Inside a winch, the tether swings up to 24° to either side as it is wound, yet has to enter the next sheave straight. Two upright rollers do this; design the stand that holds them.

The datum is the floor's top, on the tether's line. The tether is 4 mm thick, passes 43 mm up and pulls with 235 N at most. Each bought roller is 30 mm across with 34 mm flanges, stands on an M6 × 10 stud, and works from 5 to 25 mm above its mounting face. The floor has two M6 threads, 45 mm either side of the line; cap screws with 10 mm heads come from above. Rain and dust get in. One per winch, 24 a year.

A plain length of flat bar does the job: 6061, 20 × 25 mm, sawn to 110 mm, with four holes drilled or tapped in one jig.

Standing 25 mm high, it puts the rollers' working band at 30 to 50 mm, so the tether at 43 runs well inside it. The stud threads are 17.5 mm either side of the line. That leaves 5 mm between the roller bodies, so the 4 mm tether passes freely but cannot wander.

The threads are 12 mm deep for 10 mm studs and stay blind. Outside them, 6.6 mm holes take the floor screws, whose heads clear the roller flanges by 5.5 mm.

At full swing the tether pushes one roller sideways with 235 × sin 24°, about 95 N, 43 mm up. Over screws 90 mm apart that pulls one of them with only some 45 N; the 20 N along the line, on a foot 20 mm wide, adds about as much.

The model, in FreeCAD:

```python
"""Roller block."""

import FreeCAD as App
import Part
from FreeCAD import Vector

PITCH = {3: 0.5, 4: 0.7, 5: 0.8, 6: 1, 8: 1.25}
CLEAR = {3: 3.4, 4: 4.5, 5: 5.5, 6: 6.6, 8: 9, 10: 11}
ROLLER_Y = 17.5
ROLLER_STUD = 10
ROLLER_BLOCK = (20, 110, 25)
ROLLER_BLOCK_BOLT = 45
UP = Vector(0, 0, 1)
DOWN = Vector(0, 0, -1)


def hole(shape, at, along, d, depth):
    return shape.cut(Part.makeCylinder(d / 2, depth, at, along))


def tapped(shape, at, along, d, depth):
    """A blind thread, drilled three pitches deeper."""
    shape = hole(shape, at, along, d, depth)
    return hole(shape, at, along, round(d - PITCH[d], 1), depth + 3 * PITCH[d])


width, length, height = ROLLER_BLOCK
# its two rollers lead the tether straight into the next sheave
stand = Part.makeBox(width, length, height, Vector(-width / 2, -length / 2, 0))
for side in (-1, 1):
    stand = hole(stand, Vector(0, side * ROLLER_BLOCK_BOLT, 0), UP, CLEAR[6], height)
    stand = tapped(stand, Vector(0, side * ROLLER_Y, height), DOWN, 6, ROLLER_STUD + 2)

result = stand
Part.show(result)
```
